In the closed, greased lift gearbox of a pallet shuttle, three equal gears stand in a row: two on crank shafts and one as an idler. A pinion of 19 teeth, module 2.5, 20 degrees, 76.25 mm away, drives two of them; two of the gears mesh with each other at 105 mm. A crank takes up to 250 N m from its gear, slowly and in both directions. The shafts are 36.04 mm where the gears sit, with a 10 mm key. The bearings' inner rings are 30 mm apart, and the gear must fill that space on the shaft. The pocket round each gear is 114 mm across. With two gearboxes in a shuttle, 1,200 are needed a year.

The two centre distances fix the gear at 42 teeth. Its tip circle is 110, which leaves 2 all round in the pocket.

The tooth force is 250/0.0525 = 4.8 kN. With a face of 28 the root stress is about 4,800/(28 x 2.5 x 0.39) = 176 MPa, which is modest. The flanks decide the material: contact pressure against the pinion is about 190 x 2.49 x √(4,800/(28 x 47.5) x 1.45) = 1,080 MPa. So it is 16MnCr5, case hardened after hobbing.

The bore is ground to 36, which makes a shrink fit of 0.04 on the shaft. Friction carries the reversing torque, and the keyway sets the angle. One tooth lies on the keyway's centre line, so the gears are interchangeable and the cranks come out in time. Hubs of 46 diameter stand 1 proud on each face and touch only the inner rings.

The part in build123d (millimetres):

```python
"""Gear."""

import math
from build123d import *

LEAD_IN = 0.5  # chamfer on shaft ends, shoulders and bores
KEYS = {10: (8, 5, 3.3), 8: (7, 4, 3.3), 6: (6, 3.5, 2.8)}  # DIN 6885 by width: height, depth in shaft, depth in hub
MODULE = 2.5
GEAR_TEETH = 42
BACKLASH = 0.1
CASE_T = 49
CASE_FLOOR = 19
GEAR_SEAT = 36
GEAR_HUB = 46
GEAR_FACE = (20, 48)
GEAR_KEY = (10, 25)
BASE = (Align.CENTER, Align.CENTER, Align.MIN)
UP = Vector(0, 0, 1)


def brick(length, width, z0, z1, mode=Mode.ADD):
    """A block on the z axis of the open part."""
    with Locations((0, 0, z0)):
        Box(length, width, z1 - z0, align=BASE, mode=mode)


def stepped(start, *steps, inside=False):
    """(radius, z) along a shaft or bore of (diameter, end) steps, with a lead-in at each outside corner."""
    points, cut = [], LEAD_IN if inside else -LEAD_IN
    for k, (diameter, end) in enumerate(steps):
        r = diameter / 2
        before, after = (not 0 <= n < len(steps) or (steps[n][0] - diameter) * cut > 1.5 * LEAD_IN for n in (k - 1, k + 1))
        points += [(r + cut, start), (r, start + LEAD_IN)] if before else [(r, start)]
        points += [(r, end - LEAD_IN), (r + cut, end)] if after else [(r, end)]
        start = end
    return points


def half_section(outside, inside=None):
    """The sketch that is revolved for a turned piece."""
    with BuildSketch(Plane.XZ) as section:
        Polygon(*outside, *(inside or [(0, outside[0][1]), (0, outside[-1][1])])[::-1], align=None)
    return section.sketch


def key_slot(bore, z0, z1, width=8):
    """An open keyway on the +x side of a hub."""
    with Locations((bore / 4 + KEYS[width][2] / 2, 0)):
        brick(bore / 2 + KEYS[width][2], width, z0, z1, Mode.SUBTRACT)


def gear_outline(teeth, z):
    """Involute teeth of 20 degrees, one of them on +x."""
    pitch_r, angle = MODULE * teeth / 2, math.radians(20)
    base_r, root_r, tip_r = pitch_r * math.cos(angle), pitch_r - 1.25 * MODULE, pitch_r + MODULE
    involute = lambda r: math.tan(math.acos(base_r / r)) - math.acos(base_r / r)
    half = lambda r: (math.pi * MODULE / 2 - BACKLASH) / (2 * pitch_r) + involute(pitch_r) - involute(r)
    form_r = max(base_r + 0.05, root_r + 0.4 * MODULE)
    radii = [form_r + (tip_r - form_r) * k / 4 for k in range(5)]
    with BuildSketch(Plane.XY.offset(z)) as outline:
        with BuildLine():
            for n in range(teeth):
                at = lambda r, a: (r * math.cos(a + math.tau * n / teeth), r * math.sin(a + math.tau * n / teeth))
                foot = half(form_r) + 0.12 * MODULE / root_r
                for side in (-1, 1):
                    Spline(*[at(r, side * half(r)) for r in radii])
                    Line(at(form_r, side * half(form_r)), at(root_r, side * foot))
                ThreePointArc(at(tip_r, -half(tip_r)), at(tip_r, 0), at(tip_r, half(tip_r)))
                ThreePointArc(at(root_r, foot), at(root_r, math.pi / teeth), at(root_r, math.tau / teeth - foot))
        make_face()
    return outline.sketch


def gear_lines(teeth, hub, bore, start, end):
    """Outside and inside of a gear's blank."""
    return stepped(start, (hub, GEAR_FACE[0]), (MODULE * (teeth + 2), GEAR_FACE[1]), (hub, end)), stepped(start, (bore, end), inside=True)


GEAR_BLANK = gear_lines(GEAR_TEETH, GEAR_HUB, GEAR_SEAT, CASE_FLOOR, CASE_T)

with BuildPart() as gear:
    revolve(half_section(*GEAR_BLANK), Axis.Z)
    extrude(gear_outline(GEAR_TEETH, 0), CASE_T, dir=UP, mode=Mode.INTERSECT)
    key_slot(GEAR_SEAT, CASE_FLOOR, CASE_T, GEAR_KEY[0])

result = gear.part
```
